A ball screw's journal carries two preloaded bearings, and a nut has to hold their inner rings together. Datum: the rear face of the 18 mm collar that bears on the rings.

- Journal thread M12 x 1, ending 6 mm behind the datum; a 10 mm shaft continues.
- A belt pulley with a 10 mm bore is clamped against the nut, and its front face must lie 7 mm behind the datum.
- A fixed 23 mm bore surrounds the first 1.5 mm.
- Beyond that, screw heads leave a 32 mm circle free.
- Tightening: 12 N m with a KM1 socket.
- Pull along the screw: 1,500 N, 4,070 N in a stall.
- The screw reverses at up to 3,000 rpm; the nut must not work loose, and must come off without a damaged thread.
- 400 a year.

A stock nut would not put the pulley at the required 7 mm, so this one serves as both nut and spacer. It is turned from C45, with thread and thrust face in one chucking, because a tilted face would bend the journal.

At 12 N m the preload is about 12 / (0.2 x 0.012) = 5,000 N, above the 4,070 N stall. The outside is 22 mm, which passes the fixed bore with 0.5 mm all round. Four slots, 3.2 mm wide and 2 mm deep, take the KM1 socket. Their floors are flat over the full 3.2 mm, 9 mm from the axis, and milled from the side: on round floors, a square tooth 3 mm wide would go in only 1 mm. The slots run only 3.5 mm in from the rear, so the thrust face stays whole. The cutter leaves their inner ends round, which lets a tooth 2.4 mm in from the rear. That is enough: 12 N m puts about 300 N on each tooth, or some 85 N/mm² on the slot's side, which C45 bears easily.

Against loosening, an M4 hole enters at 45° between two slots, 4 mm behind the thrust face and clear of the fixed bore. It takes a brass-tipped set screw, which grips the thread without marking it.

CAD program (build123d, mm):

```python
"""Lock nut."""

import math
from build123d import *

EDGE_BREAK = 0.3
BEARING_BORE = 12
LOCK_NUT_D, LOCK_NUT_L, LOCK_SCREW_AT = 22, 7, 4  # its back is the screw pulley's seat
LOCK_SLOT_W, LOCK_SLOT_DEPTH, LOCK_SLOT_L, LOCK_SCREW_ANGLE = 3.2, 2, 3.5, 45  # for a KM1 lock nut socket
LOCK_SET_M = 4
UP = (Align.CENTER, Align.CENTER, Align.MIN)


def polar(radius, degrees):
    return radius * math.cos(math.radians(degrees)), radius * math.sin(math.radians(degrees))


def half_section(*points):
    """The sketch to revolve about z, through (diameter, z) points."""
    with BuildSketch(Plane.XZ) as section:
        with BuildLine():
            Polyline(*[(d / 2, z) for d, z in points], close=True)
        make_face()
    return section.sketch


def shaft_line(d, z0, z1, front=0.0, rear=0.0):
    """(diameter, z) points along a shaft, with a chamfer at either end."""
    return [(d - 2 * front, z0)] * bool(front) + [(d, z0 + front), (d, z1 - rear)] + [(d - 2 * rear, z1)] * bool(rear)


def bore_line(d, z0, z1, front=0.0, rear=0.0):
    """The same along a bore."""
    return [(d + 2 * front, z0)] * bool(front) + [(d, z0 + front), (d, z1 - rear)] + [(d + 2 * rear, z1)] * bool(rear)


def radial(angle, radius, z):
    """The plane at that radius whose normal points outward, and whose x runs along the axis."""
    return Plane((*polar(radius, angle), z), x_dir=(0, 0, 1), z_dir=(*polar(1, angle), 0))


def turned(outside, inside):
    return half_section(*outside, *inside[::-1])


LOCK_NUT_OUTSIDE = shaft_line(LOCK_NUT_D, 0, LOCK_NUT_L, EDGE_BREAK, EDGE_BREAK)
LOCK_NUT_INSIDE = bore_line(BEARING_BORE, 0, LOCK_NUT_L)
LOCK_SLOT_AT = LOCK_NUT_D / 2 - LOCK_SLOT_DEPTH  # a slot's flat floor, from the axis

with BuildPart() as nut:
    revolve(turned(LOCK_NUT_OUTSIDE, LOCK_NUT_INSIDE), Axis.Z)
    with BuildSketch(*[radial(angle, LOCK_SLOT_AT, LOCK_NUT_L) for angle in range(0, 360, 90)]):  # milled from the side, so that a square tooth reaches the floor
        SlotOverall(2 * LOCK_SLOT_L, LOCK_SLOT_W)
    extrude(amount=2 * LOCK_SLOT_DEPTH, mode=Mode.SUBTRACT)
    with Locations(radial(LOCK_SCREW_ANGLE, 0, LOCK_SCREW_AT)):
        Cylinder(LOCK_SET_M / 2, LOCK_NUT_D, align=UP, mode=Mode.SUBTRACT)

result = nut.part
```
